This door closes the opening over a robot's rear battery and is opened with a key.

Heights from the floor, sideways from the centreline, seen from outside.
- Surface: it continues the flared base, which runs straight from a rounded rectangle 536 x 686 mm (R40) at 200 mm to one of 450 x 450 (R223) at 475.
- Neighbours: the skirt's top at 200 mm, a fixed panel from 376 up, and side covers from 120.5 mm out.
- The panel has tongues, 86 to 97 mm out on each side, that reach 8 mm down behind the door and back it.
- Lock: cam lock, 19 mm with 16 mm flats, at 236 mm height. Its cam closes 16.2 mm behind the outer face on a 3 mm steel keeper, 24 to 46 mm to the right.
- It comes off without tools and mustn't rattle.
- Load: a knee, 100 N.
- 20 a year.

The surface is nearly flat at the foot and rounds off towards its upper corners, and the back needs hooks and a stop. At 20 a year I sinter it in one piece from PA12, then smooth and paint it. The wall is 3 mm.

Two tongues, 100 to 116 mm out and so beside the panel's own, rise 7 mm behind the panel. Unlocked, the door swings out at its foot and drops free, with no hinge.

Beside the lock a pad reaches 12.6 mm in from the outer face. Between it and the cam are 3.6 mm for the 3 mm keeper, so play is limited to 0.6. A knee's push runs through the pad into the keeper, and at the foot through a lip into the skirt. The lock hole has flats 16.2 mm apart, which stop the barrel from turning.

With 100 N halfway between keeper and panel, about 145 mm apart, the wall sees 10 MPa if its full width bends. Local stress and rattle need a test.

Without the lip, the door doesn't hold a knee at its lower left corner. That corner lies about 130 mm outside the line from the left panel tongue to the pad, and 10 N there already bends the wall in by over 10 mm, so the foot slips behind the skirt. The lip runs across the foot's full width, 3 mm thick and from 194 to 206 mm height, and laps 6 mm over the skirt's outside with 0.3 mm play. With 100 N on its lower edge and 30 mm of its width bending, it sees 13 MPa; sintered PA12 breaks at about 45.

Left of the lock the wall spans about 185 mm, from lip to panel. There 100 N halfway gives 13 MPa and bows it in by about 14 mm, if its full width bends. That draws the foot up by less than 3 mm, so the lip stays over the skirt. A knee right at the left edge bends the wall more, and belongs in the test.

The lip stands 3.3 mm proud of the skirt. It stays clear of the skirt's bumper, whose top is at 188 mm, and still lets the foot swing out. The door goes in the same way, unlocked and after the panel, because the lip keeps it from sliding down into place.

CAD program (FreeCAD, mm):

```python
"""Rear battery door."""

import math
import FreeCAD as App
import Part
from FreeCAD import Vector

WALL = 3
BODY_R, BAND = 225, 119.5  # half the width of the flare's top; half the door's width
SKIRT_W = 536
SKIRT_L = 686
SKIRT_R = 40
FLARE_Z = 200
WAIST_Z = 475
WAIST_R = 223  # corner radius of the flare's top
FLARE_LEAN = math.degrees(math.atan((SKIRT_L / 2 - BODY_R) / (WAIST_Z - FLARE_Z)))
DOOR_Z = 375
LOCK_Z = 236
DOOR_TONGUE = (100, 116)
TONGUE_IN = 8
LIP_Z, LIP_PLAY = (194, 206), 0.3  # the foot's lip, which laps over the skirt's outside
STEEL = 3


def block(x, y, z):
    """A box between two values of x, of y and of z."""
    return Part.makeBox(x[1] - x[0], y[1] - y[0], z[1] - z[0], Vector(x[0], y[0], z[0]))


LOCK = App.Placement(
    Vector(0, -SKIRT_L / 2 + (LOCK_Z - FLARE_Z) * math.tan(math.radians(FLARE_LEAN)), LOCK_Z),
    App.Rotation(Vector(1, 0, 0), 90 - FLARE_LEAN),
)
LOCK_GRIP, KEEPER_X, KEEPER_PLAY = 16.2, (24, 46), 0.6  # cam lock 19 x 16, cam 35


def half_oblong(w, l, r, z):
    """The half of a rounded rectangle that lies at negative y, closed along the x axis."""
    x, y = w / 2, -l / 2
    k = r * (1 - math.sqrt(0.5))
    points = [
        Vector(x, 0, z),
        Vector(x, y + r, z),
        Vector(x - r, y, z),
        Vector(r - x, y, z),
        Vector(-x, y + r, z),
        Vector(-x, 0, z),
    ]
    return Part.Wire([
        Part.LineSegment(points[0], points[1]).toShape(),
        Part.Arc(points[1], Vector(x - k, y + k, z), points[2]).toShape(),
        Part.LineSegment(points[2], points[3]).toShape(),
        Part.Arc(points[3], Vector(k - x, y + k, z), points[4]).toShape(),
        Part.LineSegment(points[4], points[5]).toShape(),
        Part.LineSegment(points[5], points[0]).toShape(),
    ])


def flare(inset=0.0, over=0.0):
    """The door's half of the flared base, from the skirt's oblong to the near-circle at its top; inset lies square to its faces."""
    sections = []
    for z in (FLARE_Z - over, WAIST_Z + over / 8):
        f = (z - FLARE_Z) / (WAIST_Z - FLARE_Z)
        w, l, r = (a + (b - a) * f for a, b in ((SKIRT_W, 2 * BODY_R), (SKIRT_L, 2 * BODY_R), (SKIRT_R, WAIST_R)))
        w, l = w - 2.02 * inset, l - 2 * inset / math.cos(math.radians(FLARE_LEAN))
        sections.append(half_oblong(w, l, min(r - 0.8 * inset, l / 2 - 0.5), z))
    return Part.makeLoft(sections, True, True)


def centre_band(low, high):
    """The flared base's wall between the side covers."""
    band = flare().common(block((-BAND, BAND), (-SKIRT_L, -150), (low, high)))
    return band.cut(flare(WALL, 2))


def pair(span):
    return [span, (-span[1], -span[0])]


def slope_tongue(x, root, tip):
    """A tongue behind the flare's wall: joined to it along root, free along tip."""
    parts = []
    for inset, z in ((2, root), (WALL + 0.3, tip)):
        parts.append(flare(inset, 1).common(block(x, (-SKIRT_L, -150), z)))
    tongue = parts[0].fuse(parts[1]).removeSplitter()
    return tongue.cut(flare(TONGUE_IN, 2))


door = centre_band(FLARE_Z, DOOR_Z)
for x in pair(DOOR_TONGUE):  # tongues behind the panel above
    door = door.fuse(slope_tongue(x, (DOOR_Z - 12, DOOR_Z), (DOOR_Z - 12, DOOR_Z + 8)))

lap = -SKIRT_L / 2 - LIP_PLAY  # the back of the foot's lip, just outside the skirt
root = block((-BAND, BAND), (lap - WALL, WALL - SKIRT_L / 2), (FLARE_Z, LIP_Z[1]))  # its root reaches into the leaning wall
lip = block((-BAND, BAND), (lap - WALL, lap), LIP_Z)
door = door.fuse(root.fuse(lip).removeSplitter())

pad = block(KEEPER_X, (-8, 4), (STEEL + KEEPER_PLAY - LOCK_GRIP, -1))  # the keeper lies between this pad and the cam
door = door.fuse(pad.transformed(LOCK.toMatrix())).removeSplitter()

# cam lock: 19.2 with flats 16.2
hole = Part.makeCylinder(9.6, 10, Vector(0, 0, -5)).common(block((-10, 10), (-8.1, 8.1), (-5, 5)))
door = door.cut(hole.transformed(LOCK.toMatrix()))

result = door.removeSplitter()
Part.show(result)
```
